Photos leave a robot through a slot in its rear hatch and must wait there until a guest takes them. Design the ledge that catches them.

Datum: middle of the slot's lower edge, on the hatch's outer face.
- Slot 170 wide and 18 high, with 4 mm corners. Prints are 152 × 102 mm and come out long edge first. Inside, a floor level with the slot's lower edge reaches 32 mm back, and the print's inner edge comes to rest there.
- The hatch leans, so a surface square to it rises 7° outward.
- Two M4 screws come through the hatch at 70 mm to each side and 9 below the datum. They stand out 6 mm.
- Nothing may reach more than 35 mm from the hatch, or it passes the robot's skirt.
- Guests' hands and clothes brush against it. It should look like part of the white body.
- 150 a year.

A floor square to the hatch and level with the slot's edge is enough to hold a print, since it already rises outward by 7°. It reaches 32 mm, inside the 35 allowed. The print's centre lies 51 − 32 = 19 mm out, so it stays on the ledge.

At 150 a year a mould isn't worth its cost, so the tray is printed in PA12, sanded and painted. Two cheeks, 13 mm wide and 18 high, stand beside the 170 mm opening and keep the print from sliding sideways. Hands meet only rounded edges: 14 mm at the lower corners, 5 mm along the front.

The ledge is 18 mm deep but hollow. Three pockets of 40 × 12 mm open toward the hatch, which hides them and lets the powder out. Their walls are 3 to 4 mm, a little less at the rounded front edge. Solid ends beside the pockets take M4 heat-set inserts, so no screw shows from outside.

CAD program (CadQuery, mm):

```python
"""Print tray. Outside the hatch: a hollow ledge with two cheeks, rounded all over. The print waits on it.

The origin is on the hatch's outer face, 42 above the middle of the slot's lower edge; y runs up the hatch, z out of it."""

import cadquery as cq


def grid(xs, ys):
    return [(x, y) for x in xs for y in ys]


INSERT_L = {3: 4, 4: 6}  # heat-set inserts, in a hole of d + 1
SLOT_V, SLOT, SLOT_R = -33, (170, 18), 4  # print slot for prints of 152 x 102
SLOT_EDGE = SLOT_V - SLOT[1] / 2
PRINT_TRAY, PRINT_TRAY_FLOOR, PRINT_TRAY_R, PRINT_TRAY_ROUND, PRINT_TRAY_WALL = (196, 36, 32), 18, 14, 5, 3  # it stays inside the skirt's outline
CHUTE_SCREWS = grid((-70, 70), (SLOT_EDGE - PRINT_TRAY_FLOOR / 2,))


def insert_seats(points, d):
    """The seat of a heat-set insert, and room for the screw's tip behind it."""
    holes = cq.Workplane("XY").pushPoints(points)
    seats = holes.circle((d + 1) / 2).extrude(INSERT_L[d])
    tips = cq.Workplane("XY").pushPoints(points).circle((d + 0.2) / 2).extrude(INSERT_L[d] + 3)
    return seats.union(tips)


(width, height, reach), wall = PRINT_TRAY, PRINT_TRAY_WALL

slot = (
    cq.Workplane("XY", origin=(0, SLOT_EDGE, 0))
    .box(SLOT[0], height, reach, centered=(True, False, False))
    .edges("|Z")
    .fillet(SLOT_R)
)
pockets = (
    cq.Workplane("XY", origin=(0, SLOT_EDGE - PRINT_TRAY_FLOOR / 2, 0))
    .rarray(43, 1, 3, 1)
    .rect(43 - wall, PRINT_TRAY_FLOOR - 2 * wall)
    .extrude(reach - wall - 1)
    .edges("|Z")
    .fillet(wall)
)

tray = (
    cq.Workplane("XY", origin=(0, SLOT_EDGE - PRINT_TRAY_FLOOR, 0))
    .box(width, height, reach, centered=(True, False, False))
    .edges("|Z")
    .edges("<Y")
    .fillet(PRINT_TRAY_R)
    .cut(slot)
    .edges("|Z")
    .edges(">Y")
    .fillet(PRINT_TRAY_ROUND + 1)
    .faces(">Z")
    .edges()
    .fillet(PRINT_TRAY_ROUND)
    .cut(pockets)
    .cut(insert_seats(CHUTE_SCREWS, 4))
)

result = tray
```
